A toy plane carries its camera in a two-part pod astride its spine. This is the left part, which also holds the recorder board. 3,840 a year, outdoors.

Origin: the spine's middle plane, 28.1 mm below the wing-root line. x forward, y left, z up.
- Spine (the program's keel): 0.22 mm thick, lower edge at z = 6.5 at x = 0, rising 7.7 degrees forward. Wing flanges widen it to 0.66 above z = 20.4. A notch for the camera runs from x = 4 to 28, up to z = 19 as far as x = 12 and from there sloping down to 11.3. Holes of 4.3 at (x 29, z 17.5) and (-26.3, 20.5) clear the pins and their sockets, and a 7 x 6 mm duct at (16, 27.5) lets the board's four 0.5 mm leads out upward.
- Board: 0.8 mm thick, outer face at y = 3.4; holes of 1.9 at (x 29, z 17.5) and 2.5 at (-26.3, 20.5). The right part has sockets opposite, 2.0 mm narrowing to 1.7, mouths at y = 2.5.
- Camera: 10 x 10 x 3.5 mm, 8 mm barrel with its face at (13.6, 0, 7.6), looking 10 degrees down.
- Micro-USB mouth at (-9.7, 4.65, 7.1), card slot at (-19.7, 4.1, 13.2), both facing down and 28 degrees aft. The card is 11 x 1 mm.
- Record button: 2 mm stem at (22.6, 17.5), end at y = 8.4. Two lights near (17, 19).

The shell needs many small locating features in a light skin, which suits moulded nylon, PA6, with 0.7 mm walls. It is about 96 mm long and bulges 8.7 mm from the middle plane.

Two pins, 1.65 mm at the tip, pass through the board into the right part's sockets, so one pair locates the board and both shells. Crossed ribs around each pin and a separate post carry the board at y = 3.4. Further ribs form the camera's cradle, and the sloping front face opens in front of the lens.

The rear face slopes at 28 degrees, square to the two sockets. One slide drawn downward forms both openings: 8.6 x 3.6 mm for the charging plug and 12.2 x 1.8 for the card. The button's stem stands about 1 mm proud through a 2.9 mm hole, and a 2.5 mm window shows the lights.

The rim steps back 0.11 mm for half the spine and further for the flange, so both shells close on the airframe for gluing.

The part in CadQuery (millimetres):

```python
"""Left pod shell."""

import math
import cadquery as cq

WING_T = KEEL_T = 0.22
ROOT_Z = 40.1
FLANGE_Z = 32.4
FRAME_FRONT, FLANGE_RAKE = 341.5, 5
KEEL_CORNER_X, KEEL_RISE = 93, 7.7
CAMERA_NOTCH = [(4, 0), (4, 19), (12, 19), (28, 11.3), (28, 0)]  # in the keel, in the pod's frame
DRAFT = 2
WALL = 0.7
RIB = 0.7
GLUE_GAP = 0.05
PLAY = 0.15
POD_AT = (230, 0, 12)
POD_SIDE = [(-46, 2.8), (-31, 5.6), (-16, 7.7), (-1, 8.7), (14, 8.4), (28, 7.2), (41, 5.4), (53, 2.6)]
POD_TOP, POD_WAIST, POD_TUCK, BEVEL_RUN, BELLY_DRAFT = 29, 14, 0.68, 9, 5
POD_CHIN = [(6.7, 0, 7.1, 13), (17.7, 5.5, 6.7, 17), (27.7, 10.5, 6, 24), (36.7, 15, 4.8, 28), (45.7, 19.5, 3.3, 32), (52.7, 23, 2, 35)]
POD_TAIL_ANGLE, POD_HEEL, POD_BLEND_R = 28, (-2, 1.8, 7.1, 13), 2
POD_TAIL = [(-15, 6.4), (-30, 4.4), (-45.5, 1.7)]  # x, half width of the sloping rear face
POD_TIPS = [((51.3, 0, 22), (1, 0.8, 0.8)), ((-44, 0, 26), (-1, 0.6, 0.2))]  # end facets: a point and the normal
RECESS_XS, RECESS_HALVES = (12.3, 26.8), (6.2, 5.4)
LENS_AT, LENS_DOWN = (13.6, 0, 7.6), 10
LENS_LENGTH = 3
CAMERA_SIDE = 10
CAMERA_DEPTH = 3.5
RECESS_ROOF = [(27.4, 10.7), (9.8, 14.3)]
CAMERA_BOARD_Y = 3.4  # leaves room beside the keel for the thickest micro-USB plug, 10.6 x 8.5
CAMERA_BOARD_EDGE = (1, 33, 1.1)  # along the rear face: from, to, and how far inside the skin
POD_PINS = [(29, 17.5), (-26.3, 20.5)]
POD_PIN_D = 1.8
POD_PIN_LENGTH = 4
POST_D = 3.4
BOARD_REST, BOARD_REST_D = (1.6, 5), 1.4
USB_ALONG, CARD_ALONG = 9.3, 21  # from the heel, along the rear face
USB_SIZE = (7.5, 5, 2.5)
USB_OPENING = (8.6, 3.6)
CARD_SOCKET_SIZE = (12, 11.4, 1.4)
CARD_OPENING = (12.2, 1.8)
FLEX_T = 0.15
SWITCH_AT = (22.6, 17.5)
SWITCH_STEM = (2, 5)
SIGNAL_AT, SIGNAL_D = (17, 19), 2.4  # a window over the lights for charging and recording


def sin(degrees):
    return math.sin(math.radians(degrees))


def cos(degrees):
    return math.cos(math.radians(degrees))


def tan(degrees):
    return math.tan(math.radians(degrees))


FLANGE_Y = KEEL_T / 2 + WING_T
TAIL_WAY = cq.Vector(-cos(POD_TAIL_ANGLE), 0, sin(POD_TAIL_ANGLE))
TAIL_IN = cq.Vector(sin(POD_TAIL_ANGLE), 0, cos(POD_TAIL_ANGLE))
LENS = cq.Plane(LENS_AT, (0, 1, 0), (cos(LENS_DOWN), 0, -sin(LENS_DOWN)))


def tail_point(along, y, inside=0):
    """A place on the pod's rear face."""
    return cq.Vector(POD_HEEL[0], y, POD_HEEL[1]) + TAIL_WAY * along + TAIL_IN * inside


def keel_edge(x):
    return (x - KEEL_CORNER_X) * tan(KEEL_RISE)


def beyond(point, normal, offset=0):
    """A block that fills the space on the normal's side of a plane."""
    return cq.Workplane(cq.Plane(point, normal=normal)).workplane(offset=offset).rect(300, 300).extrude(150)


def post(x, z, d, y0, y1):
    """A round pin or boss along y, d across at y0, which grows toward y1 by its draft."""
    height = y1 - y0
    cone = cq.Solid.makeCone(d / 2, d / 2 + height * tan(DRAFT / 2), height, cq.Vector(x, y0, z), cq.Vector(0, 1, 0))
    return cq.Workplane(obj=cone)


def keel():
    """The keel in the pod's frame, with the notch for the camera."""
    outline = [(0, ROOT_Z), (FLANGE_RAKE, FLANGE_Z), (KEEL_CORNER_X, 0), (FRAME_FRONT, keel_edge(FRAME_FRONT)), (FRAME_FRONT, ROOT_Z)]
    notch = cq.Workplane("XZ").polyline(CAMERA_NOTCH).close().extrude(1, both=True)
    return (
        cq.Workplane("XZ")
        .polyline([(x - POD_AT[0], z - POD_AT[2]) for x, z in outline])
        .close()
        .extrude(KEEL_T / 2, both=True)
        .cut(notch)
    )


def chin(x):
    """Height of the pod's sloping front face."""
    (x0, z0, *_), (x1, z1, *_) = POD_CHIN[:2]
    return z0 + (x - x0) * (z1 - z0) / (x1 - x0)


def pod_body(inset):
    """The pod's left half, inset inside its skin, reaching a little past the middle."""
    past, top = -1 - inset, POD_TOP - inset

    def side(x, half):
        half, tuck = half - inset, POD_TUCK * half - 0.8 * inset
        return (
            cq.Workplane("YZ", origin=(x, 0, 0))
            .moveTo(half, -2)
            .bezier([(half, POD_WAIST), (half + 0.02 * half, top - 7), (tuck, top - tuck * tan(DRAFT))], includeCurrent=True)
            .lineTo(past, top - past * tan(DRAFT))
            .lineTo(past, -2)
            .close()
            .val()
        )

    def belly(x, z, half, rise):
        z, half = z + 1.15 * inset, half - 0.65 * inset
        corners = [(past - 1, z + (past - 1) * tan(BELLY_DRAFT)), (half, z + half * tan(BELLY_DRAFT)), (half + BEVEL_RUN, z + rise), (half + BEVEL_RUN, 70), (past - 1, 70)]
        return cq.Wire.makePolygon([cq.Vector(x, y, h) for y, h in corners], close=True)

    tail = [(x, POD_HEEL[1] + (POD_HEEL[0] - x) * tan(POD_TAIL_ANGLE), half, POD_HEEL[3]) for x, half in POD_TAIL]
    body = cq.Workplane(obj=cq.Solid.makeLoft([belly(*row) for row in POD_CHIN]))
    for rows in ([POD_HEEL, POD_CHIN[0]], [POD_HEEL, *tail]):
        body = body.union(cq.Workplane(obj=cq.Solid.makeLoft([belly(*row) for row in rows])))
    body = (
        body.edges()
        .filter(lambda e: abs(e.Center().x - POD_CHIN[0][0]) < 0.01 and e.Center().z < POD_WAIST)
        .fillet(POD_BLEND_R - inset)
    )
    body = body.intersect(cq.Workplane(obj=cq.Solid.makeLoft([side(*row) for row in POD_SIDE])))
    for point, normal in POD_TIPS:
        body = body.cut(beyond(point, normal, -inset))
    return body


def rib(a, b, y0=0):
    """A rib from a to b in x and z, standing on the shell's side."""
    (ax, az), (bx, bz) = a, b
    length = math.hypot(bx - ax, bz - az)
    return (
        cq.Workplane(cq.Plane(((ax + bx) / 2, y0, (az + bz) / 2), (bx - ax, 0, bz - az), (0, 1, 0)))
        .rect(length, RIB - 0.1)
        .workplane(offset=10 - y0)
        .rect(length + 0.2, RIB + 0.1)
        .loft(ruled=True)
    )


def lens_point(up, ahead):
    return LENS.toWorldCoords((0, up, ahead)).toTuple()[::2]


def recess_mouth():
    """The opening in the front face through which the lens looks."""
    (x0, x1), (h0, h1) = RECESS_XS, RECESS_HALVES
    face = cq.Plane((x0, 0, chin(x0)), (1, 0, chin(1) - chin(0)), (chin(0) - chin(1), 0, 1))
    length = math.hypot(x1 - x0, chin(x1) - chin(x0))
    sketch = (
        cq.Sketch()
        .polygon([(-0.3, -2), (length + 0.3, -2), (length, h1), (0, h0), (-0.3, -2)])
        .vertices("not <Y")
        .fillet(0.6)
    )
    return cq.Workplane(face).workplane(offset=-1).placeSketch(sketch).extrude(2.4)


def pod_shell():
    """The left shell before its openings are cut."""
    cradle, back = -LENS_LENGTH - 1.3, -LENS_LENGTH - CAMERA_DEPTH - FLEX_T - RIB / 2 - GLUE_GAP
    mid_skin = pod_body(WALL / 2)
    camera = (
        cq.Workplane(LENS)
        .workplane(offset=-LENS_LENGTH - CAMERA_DEPTH - FLEX_T)
        .box(CAMERA_SIDE + 2 * PLAY, CAMERA_SIDE + 2 * PLAY, CAMERA_DEPTH + FLEX_T, centered=(True, True, False))
    )
    inside = (
        rib(*RECESS_ROOF, -1)
        .union(rib(lens_point(-9, cradle), lens_point(6.2, cradle), -1))
        .union(rib(lens_point(-9, back), lens_point(-1.5, back), -1))
        .cut(camera)
    )
    # the camera board lies on a post and on a cross of ribs round each of its pins
    inside = inside.union(post(*BOARD_REST, BOARD_REST_D, CAMERA_BOARD_Y, 10))
    for x, z in POD_PINS:
        for a, b in ((POST_D / 2, 0), (0, POST_D / 2)):
            inside = inside.union(rib((x - a, z - b), (x + a, z + b), CAMERA_BOARD_Y))
    inside = inside.intersect(mid_skin)

    shell = pod_body(0).cut(pod_body(WALL)).union(inside).cut(beyond((0, 0, 0), (0, -1, 0)))
    # the rim steps over the keel and the wing's flange
    flange = cq.Workplane("XY", origin=(0, 0, FLANGE_Z - POD_AT[2] - 3 * PLAY)).box(120, 2 * (FLANGE_Y + PLAY), 20, centered=(True, True, False))
    shell = shell.cut(keel()).cut(flange)
    for x, z in POD_PINS:  # pins through the board
        tip = CAMERA_BOARD_Y - POD_PIN_LENGTH
        shell = shell.union(post(x, z, POD_PIN_D - 0.15, tip, 10).intersect(mid_skin))
    return shell


def pod_ports(bottom=0):
    """The openings for the charging plug and the card in the left shell's rear face; a slide draws them downward. The plug's is centred on its socket's flared mouth."""
    ports = []
    for along, (wide, high), y, inside in ((USB_ALONG, USB_OPENING, USB_SIZE[2] / 2, USB_INSIDE), (CARD_ALONG, CARD_OPENING, CARD_SOCKET_SIZE[2] / 2, WALL / 2)):
        centre = tail_point(along, CAMERA_BOARD_Y + y, inside)
        ports.append(
            cq.Workplane("XY", origin=(centre.x, centre.y, bottom))
            .rect(wide * cos(POD_TAIL_ANGLE) + WALL * sin(POD_TAIL_ANGLE), high)
            .extrude(POD_TOP - bottom)
            .edges("|Z")
            .fillet(0.4)
            .cut(beyond(tail_point(0, 0, 1.8), TAIL_IN))
        )
    return ports


def side_holes():
    """For the record button, and over the two lights."""
    return [post(*SWITCH_AT, SWITCH_STEM[0] + 0.8, CAMERA_BOARD_Y + 1, 10), post(*SIGNAL_AT, SIGNAL_D, CAMERA_BOARD_Y + 1, 10)]


USB_INSIDE = CAMERA_BOARD_EDGE[2]

shell = pod_shell()
for opening in [recess_mouth(), *pod_ports(), *side_holes()]:
    shell = shell.cut(opening)

result = shell
```
